- Turns in a torque limiter's drum and drives an implement's stub.
- Datum: the end inside the drum, x = 0.
- Drum bore: 85 mm to x = 37, then 90 mm. A thrust washer of 72 mm bore faces back at x = 43.2.
- Six pawls, 60° apart, centred at x = 19: 34.8 × 16.8 mm with round ends, feet at radius 31.5, moving in 1.7 mm. Under each, at x = 10 and 28, a 16.4 mm spring stands from radius 19 to 37.5.
- Each pawl pushes sideways with 3 kN.
- Stub: six splines, 34.9 mm outside, 28 mm root, teeth 8.7 mm.
- Lock pin at x = 71, 22 mm off axis: 13.8 mm thick to 5 mm past the middle, then 8 mm; 18 mm washer at 27.5, pressed in 10 mm. A 12.5 mm spring round the thin part, 19 mm long in place, stands in the hub and pushes the washer out.
- O-ring 87 × 2 mm; sealing disc 36 mm.
- Grease enters the drum at x = 19 and must reach every pawl, but not the stub.
- 50,000 a year.

One C45 forging combines barrel, flange and splined neck, parted through the pin's boss.

The barrel is 84.6 mm across. A flange 89.7 mm across runs between the drum's shoulder and the washer with 0.2 mm at each side, and carries the O-ring.

Slots 17 mm wide guide the pawls. Their floor at radius 29 leaves 2.5 mm under the feet for the 1.7 mm stroke. The spring pockets go down to radius 19, so I set them over the ridges of the spline, where 2 mm of steel remains above the spline; over a groove it would be 1.5 mm. Beside the disc's seat it is 1 mm for a short way.

The spline is broached right through, and a seat 2.5 mm deep takes the disc that keeps grease out of it. A channel 4.15 mm wide round the barrel feeds all six slots. The stepped pin bore stops the pin's shoulder one way and its washer the other.

The model, in CadQuery:

```python
"""Clutch hub. Turns in the drum; its flange lies between the drum's shoulder and the thrust washer.

The end inside the drum, the brief's x = 0, lies at x = 50 here (HUB_FROM).
"""

import math
import cadquery as cq

SPLINES, SPLINE_D, SPLINE_BORE, SPLINE_W = 6, 35, 29.7, 8.75
MOUTH_D, MOUTH_DEEP = 38, 2.6
HUB_R, END_BEVEL = 25, 1
PIN_BACK, PIN_Z = 23, 22  # from the hub's end, and from its axis
PIN_BORE = 14
SHANK_BORE = 8.3
PIN_STEP, PIN_WALL, PIN_STROKE = 5, 8.5, 10  # shoulder and spring seat, from the middle
SEAT_D, THUMB_D = 13.5, 21
PIN_SPRING = dict(wire=1.2, outer=12.5, active_coils=3.6, free_length=24, fitted_length=19)
BUTTON_AT = PIN_WALL + PIN_SPRING["fitted_length"]
BUTTON_STOP = BUTTON_AT - PIN_STROKE
DRAFT = 6
STOCK = 1.5
END_DRAFT, END_STOCK = 3.5, 3.8  # on ends that are faced, at the parting
RATCHET_R = 42.5
MOUTH_AT = 87
MOUTH_R = 45
HUB_FROM, FLANGE_TO, HUB_END = 50, 93, 144
BARREL_PLAY, FLANGE_PLAY, END_PLAY, THRUST_R = 0.2, 0.15, 0.2, 31
CHANNEL_W, CHANNEL_R = 4.15, 40.5  # takes grease round the barrel to all the pawls
ORING_BORE = 87
ORING_SLOT = 2.65
PLUG_D = 36
PLUG_SEAT = 2.5
LUG_R, COLLAR_L = 11.5, 17
COLLAR = [(0, 24), (16, 24), (26.5, 11), (26.5, -3), (18, -15), (0, -15)]
PAWLS, PAWL_AT, ROW_PITCH, SLOT_W, SLOT_FLOOR, POCKET_FLOOR = 6, 69, 18, 17, 29, 19
FAR = 160  # beyond any forging


def tan(degrees):
    return math.tan(math.radians(degrees))


def turned(outline):
    """A body of revolution from (x, radius) corners."""
    return cq.Workplane("XY").polyline(outline).close().revolve(360, (0, 0, 0), (1, 0, 0))


def sleeve(start, end, inner, outer):
    return turned([(start, inner), (end, inner), (end, outer), (start, outer)])


def spline_outline():
    """Corners of the six grooves, with one groove on top."""
    half = SPLINE_W / 2
    tooth = [(half, 12), *[(y, math.sqrt(SPLINE_D**2 / 4 - y * y)) for y in (half, half / 2, 0, -half / 2, -half)], (-half, 12)]
    turns = [2 * math.pi * k / SPLINES for k in range(SPLINES)]
    return [(y * math.cos(a) - z * math.sin(a), y * math.sin(a) + z * math.cos(a)) for a in turns for y, z in tooth]


def spline_bore(start, end):
    bore = turned([(start, 0), (start, SPLINE_BORE / 2), (end - MOUTH_DEEP, SPLINE_BORE / 2), (end, MOUTH_D / 2), (end, 0)])
    grooves = cq.Workplane("YZ", origin=(start, 0, 0)).polyline(spline_outline()).close().extrude(end - start)
    return bore.union(grooves)


def faced_end(end):
    """What is turned off the end of a splined hub."""
    return turned([(end - END_BEVEL, HUB_R), (end, HUB_R - END_BEVEL), (end, 0), (FAR, 0), (FAR, HUB_R + 5), (end - END_BEVEL, HUB_R + 5)])


def pin_bore():
    """The push pin lies along y, with its nut on the +y side."""
    steps = [(PIN_BORE, -40, PIN_STEP), (SHANK_BORE, PIN_STEP, PIN_WALL), (SEAT_D, PIN_WALL, BUTTON_STOP), (THUMB_D, BUTTON_STOP, 45)]
    return (
        cq.Workplane("XY", origin=(HUB_END - PIN_BACK, 0, PIN_Z))
        .polyline([(0, -40), *[(d / 2, y) for d, *ends in steps for y in ends], (0, 45)])
        .close()
        .revolve(360, (0, 0, 0), (0, 1, 0))
    )


def drafted(start, end, draft=DRAFT):
    """What lies between two walls across x that lean in from the parting at y = 0."""
    lean = 50 * tan(draft)
    return (
        cq.Workplane("XY", origin=(0, 0, -60))
        .polyline([(start, 0), (start + lean, -50), (end - lean, -50), (end, 0), (end - lean, 50), (start + lean, 50)])
        .close()
        .extrude(120)
    )


PAWL_ANGLES = [360 * (k + 0.5) / PAWLS for k in range(PAWLS)]  # over the ridges of the spline
ROWS = (-ROW_PITCH / 2, ROW_PITCH / 2)


def clutch_hub_forging():
    """Parted through the pin boss, at y = 0."""
    middle, r = HUB_END - PIN_BACK, MOUTH_R + STOCK
    lug_w = 2 * LUG_R + 2 * BUTTON_STOP * tan(DRAFT)
    lug = (
        cq.Workplane("XZ", origin=(middle, 0, PIN_Z - LUG_R / 2))
        .slot2D(LUG_R + lug_w, lug_w, 90)
        .extrude(BUTTON_STOP, taper=DRAFT)
        .faces("<Y")
        .edges()
        .fillet(1.5)
        .mirror("XZ", union=True)
    )
    side = COLLAR[1:-1]
    collar = (
        cq.Workplane("YZ", origin=(middle - COLLAR_L, 0, 0))
        .polyline([*side, *[(-y, z) for y, z in reversed(side)]])
        .close()
        .extrude(2 * COLLAR_L)
        .intersect(drafted(middle - COLLAR_L / 2, middle + COLLAR_L / 2))
    )
    flange, neck = [
        sleeve(start - 8, end + 8, 0, radius).intersect(drafted(start - END_STOCK, end + END_STOCK, END_DRAFT))
        for start, end, radius in ((HUB_FROM, FLANGE_TO, r), (FLANGE_TO, HUB_END, HUB_R))
    ]
    # the corner between flange and neck
    corner = cq.selectors.BoxSelector(
        (FLANGE_TO, -HUB_R - 1, -HUB_R - 1), (FLANGE_TO + 8, HUB_R + 1, HUB_R + 1), boundingbox=True
    )
    return flange.union(neck).edges(corner).fillet(3).union(lug).union(collar)


BARREL_R_OUT, FLANGE_R, FLANGE_FROM = RATCHET_R - BARREL_PLAY, MOUTH_R - FLANGE_PLAY, MOUTH_AT + END_PLAY
ORING_AT = (FLANGE_FROM + FLANGE_TO) / 2
BARREL_LINE = [(HUB_FROM, BARREL_R_OUT - 1), (HUB_FROM + 1, BARREL_R_OUT), (FLANGE_FROM, BARREL_R_OUT), (FLANGE_FROM, FLANGE_R), (FLANGE_TO, FLANGE_R)]

slot = (
    cq.Workplane("XY", origin=(PAWL_AT, 0, SLOT_FLOOR))
    .slot2D(ROW_PITCH + SLOT_W, SLOT_W)
    .extrude(MOUTH_R - SLOT_FLOOR)
)
pockets = (
    cq.Workplane("XY", origin=(PAWL_AT, 0, POCKET_FLOOR))
    .pushPoints([(x, 0) for x in ROWS])
    .circle(SLOT_W / 2)
    .extrude(SLOT_FLOOR - POCKET_FLOOR)
)
slot = slot.union(pockets)

# spot face round the pin's thick end
spot_face = (
    cq.Workplane("XZ", origin=(HUB_END - PIN_BACK, -BUTTON_STOP, PIN_Z))
    .circle(THUMB_D / 2)
    .extrude(20)
)

hub = (
    clutch_hub_forging()
    .cut(turned([(0, 0), (HUB_FROM, 0), *BARREL_LINE, (FLANGE_TO, THRUST_R), (FLANGE_TO + 6, THRUST_R), (FLANGE_TO + 6, 50), (0, 50)]))
    .cut(faced_end(HUB_END))
    .cut(sleeve(ORING_AT - ORING_SLOT / 2, ORING_AT + ORING_SLOT / 2, ORING_BORE / 2, 50))
    .cut(spline_bore(HUB_FROM, HUB_END))
    .cut(sleeve(HUB_FROM, HUB_FROM + PLUG_SEAT, 0, PLUG_D / 2))
    .cut(pin_bore())
    .cut(spot_face)
    .cut(sleeve(PAWL_AT - CHANNEL_W / 2, PAWL_AT + CHANNEL_W / 2, CHANNEL_R, 50))
)
for angle in PAWL_ANGLES:
    hub = hub.cut(slot.rotate((0, 0, 0), (1, 0, 0), angle))

result = hub
```
